- A handle is pushed onto a switch shaft, and must push a spring-loaded probe beside that shaft at the same time. The pad on the probe's front end is what the handle meets.
- Datum: the shaft's axis. The probe's axis is parallel to it, 23.5 mm away.
- Shaft hub: 27 mm in diameter; the pad slides along beside it for 17 mm and must not touch it.
- Handle socket: round, 36 mm outside, centred on the hub.
- Probe end: 4 mm in diameter over a length of 2 mm, behind it a 6 mm shoulder. The probe may turn about its axis.
- Return spring: 8 mm outside, bearing on the pad's back with 3 to 11 N.
- Farther back the probe lifts a locking bar. While the breaker's close button is held in, that bar cannot rise, and the probe then stops the handle part of the way on.
- A shutter moves across 4 mm in front of the pad.
- Indoor use, 800 pieces a year.

The socket reaches 18 mm from the shaft's axis, but the 6 mm probe begins only at 20.5 mm, so the handle would miss it. The pad bridges that gap.

With a diameter of 17 mm its edge comes to 15 mm from the shaft's axis. It then lies 3 mm under the socket's rim, and still clears the hub by 1.5 mm. It is round because the probe may turn: the same overlap is there in every position.

The 2 mm thickness fills the probe's 4 mm end, which is riveted over in front. The rivet's head stays outside the socket's reach and behind the shutter. On the back, the pad also gives the 8 mm spring its seat.

The spring loads the pad with 11 N at most, but when the locking bar cannot rise, the pad takes the hand's push on the handle. Taken as 200 N at the pad's edge, 5.5 mm outside the probe's shoulder, that is 1100 N mm on a section of 15.9 x 2 mm, or 104 MPa. DC01 may be reckoned with a yield point of 140 MPa, so plain sheet holds. The ring is laser cut, tumbled so that no burr scrapes the hub, and zinc plated.

CAD program (build123d, mm):

```python
"""Probe pad, drawn about its own axis (y), which lies 23.5 mm from the shaft's; its front is at y = 0."""

from build123d import *

def offset_to(spot, origin):
    return (spot[0] - origin[0], spot[1] - origin[1], *spot[2:])


ORIGIN = (0, 0)
SHEET = 2
PROBE_PAD = 17
PROBE_END = 4
PLANES = {"x": (Plane.YZ, 1), "y": (Plane.XZ, -1), "z": (Plane.XY, 1)}


def discs(diameter, *spots, origin=ORIGIN):
    with BuildSketch() as outline:
        with Locations(*[offset_to(s, origin) for s in spots or [origin]]):
            Circle(diameter / 2)
    return outline.sketch


def pad(axis, start, end, *outlines, less=(), mode=Mode.ADD):
    """Sketches outlines square to the axis (x: y, z; y: x, z; z: x, y) and extrudes them from start to end."""
    plane, way = PLANES[axis]
    with BuildSketch(plane.offset(way * start)) as section:
        add(outlines)
        if less:
            add(less, mode=Mode.SUBTRACT)
    extrude(section.sketch, amount=way * (end - start), dir=plane.z_dir, mode=mode)


def flat_piece(thick, *outlines, less=(), axis="y"):
    with BuildPart() as piece:
        pad(axis, 0, thick, *outlines, less=less)
    return piece.part


outer = PROBE_PAD
bore = PROBE_END
length = SHEET
axis = "y"

result = flat_piece(length, discs(outer), less=[discs(bore)], axis=axis)
```
